This is the rear half of a guide robot's round body cover. Positions are from the vertical axis and the floor.

- It stands above a waist ring of 158 mm radius, 382 mm up, and ends under a shoulder cover of 147 mm radius, at 844 mm. The front half meets it at the sides.
- Flat metal brackets inside, 125 mm behind the axis, take M4 screws 40 mm to each side, at 461 and 719 mm height.
- A flat service panel, 120 × 240 mm, centred 590 mm up, mounts outside with M4 screws into the same brackets, at 479 and 701 mm. Units on it need a way in of 96 × 200 mm.
- A speaker at each side sounds through the wall, 26 mm behind the side seam, 600 mm up, from a duct 36 wide and 62 high.
- Visible, wiped daily, knocked by trolleys.
- 300 a year.

A half shell 460 mm high is a costly mould for 300 a year, so I form it from 6 mm ABS sheet and rout it. Over a half-round tool 294 mm wide and 147 mm deep, closed at its ends, the sheet stretches to about twice its area, which leaves a wall of about 3 mm. It is blown into a bubble first, so that it thins evenly. A wall of one thickness suits a cover without ribs or bosses.

The foot flares from 147 to 158 mm radius to meet the waist ring. Behind, the round wall is pressed in to a flat 128 mm from the axis, so its inside lies on the brackets at 125. At that depth the flat is 145 mm wide, enough for the 120 mm panel with the edges rounded by 8 mm. It runs out above and below in 45 degree ramps, which come off the tool.

The way in is 96 × 200 mm with rounded corners. Eight 5 mm holes, four for the shell and four for the panel, leave M4 screws half a millimetre to each side.

Each speaker gets 34 holes of 5 mm within the duct's outline, about a third of its area. They are drilled in a jig.

The part in CadQuery (millimetres):

```python
"""Torso back."""

import math
import cadquery as cq

WALL = 3
SEAM_GAP = 0.8
BAND_Z1 = 382
BAND_R1 = 158
TORSO_R, TORSO_FLARE_Z, TORSO_Z1, TORSO_GAP = 147, 548, 844, 0.4
GRILLE_Y = 26
GRILLE_HOLE = 5
GRILLE_PITCH = (6.5, 7.5)
LAND_Y, LAND_Z0, LAND_Z1 = 128, 445, 735  # flat for the service panel
HATCH_Z = 590
WINDOW_W = 96
WINDOW_H = 200
STRAP_Z = (470, 710)
STRAP_X = 40
STRAP_ROWS = 9
SPEAKER_Z = 600


def tan(a):
    return math.tan(math.radians(a))


def torso_r(z):
    rise, out = TORSO_FLARE_Z - BAND_Z1, BAND_R1 - TORSO_R
    arc = (rise**2 + out**2) / (2 * out)
    return TORSO_R + arc - math.sqrt(arc**2 - max(TORSO_FLARE_Z - z, 0) ** 2)


def torso_body(wall=0, past=0):
    low, top = BAND_Z1 + SEAM_GAP - past, TORSO_Z1 + past
    mid = (low + TORSO_FLARE_Z) / 2
    ramp = wall * tan(22.5)
    land = (
        cq.Workplane("YZ")
        .polyline([
            (LAND_Y + 40 - wall, LAND_Z0 - 40 - ramp),
            (LAND_Y - wall, LAND_Z0 - ramp),
            (LAND_Y - wall, LAND_Z1 + ramp),
            (LAND_Y + 40 - wall, LAND_Z1 + 40 + ramp),
        ])
        .close()
        .extrude(200, both=True)
        .edges("|X and <Y")
        .fillet(5 + wall)
    )
    return (
        cq.Workplane("XZ")
        .moveTo(torso_r(low) - wall, low)
        .threePointArc((torso_r(mid) - wall, mid), (TORSO_R - wall, TORSO_FLARE_Z))
        .lineTo(TORSO_R - wall, top)
        .lineTo(0, top)
        .lineTo(0, low)
        .close()
        .revolve(360, (0, 0), (0, 1))
        .cut(land)
        .edges()
        .filter(lambda e: e.BoundingBox().zlen > 0.1 and e.Center().y > 60)
        .fillet(8 - wall)  # round the flats
    )


SCREWS = [(x, z + s * STRAP_ROWS) for x in (-STRAP_X, STRAP_X) for z in STRAP_Z for s in (-1, 1)]


def grille():
    """The outer end of each hole before a speaker, and the way into it."""
    spots = [(GRILLE_Y + k * GRILLE_PITCH[0], SPEAKER_Z + (n - (7 - abs(k)) / 2) * GRILLE_PITCH[1]) for k in range(-2, 3) for n in range(8 - abs(k))]
    return [(cq.Vector(x, y, z), cq.Vector(-x, -y, 0).normalized()) for y, z in spots for x in (s * math.sqrt(TORSO_R**2 - y**2) for s in (-1, 1))]


back = cq.Workplane("XY").box(400, 200, 1000, centered=(True, False, False)).translate((0, TORSO_GAP, 0))
shell = torso_body().cut(torso_body(WALL, 1)).intersect(back)

window = (
    cq.Workplane("XZ", origin=(0, LAND_Y + 1, 0))
    .center(0, HATCH_Z)
    .rect(WINDOW_W, WINDOW_H)
    .extrude(WALL + 2)
    .edges("|Y")
    .fillet(10)
)
screw_holes = (
    cq.Workplane("XZ", origin=(0, LAND_Y + 1, 0))
    .pushPoints(SCREWS)
    .circle(2.5)
    .extrude(WALL + 2)
)
grille_holes = cq.Compound.makeCompound(
    [cq.Solid.makeCylinder(GRILLE_HOLE / 2, WALL + 2, p - inward, inward) for p, inward in grille()]
)

result = shell.cut(window).cut(screw_holes).cut(cq.Workplane(obj=grille_holes))
```
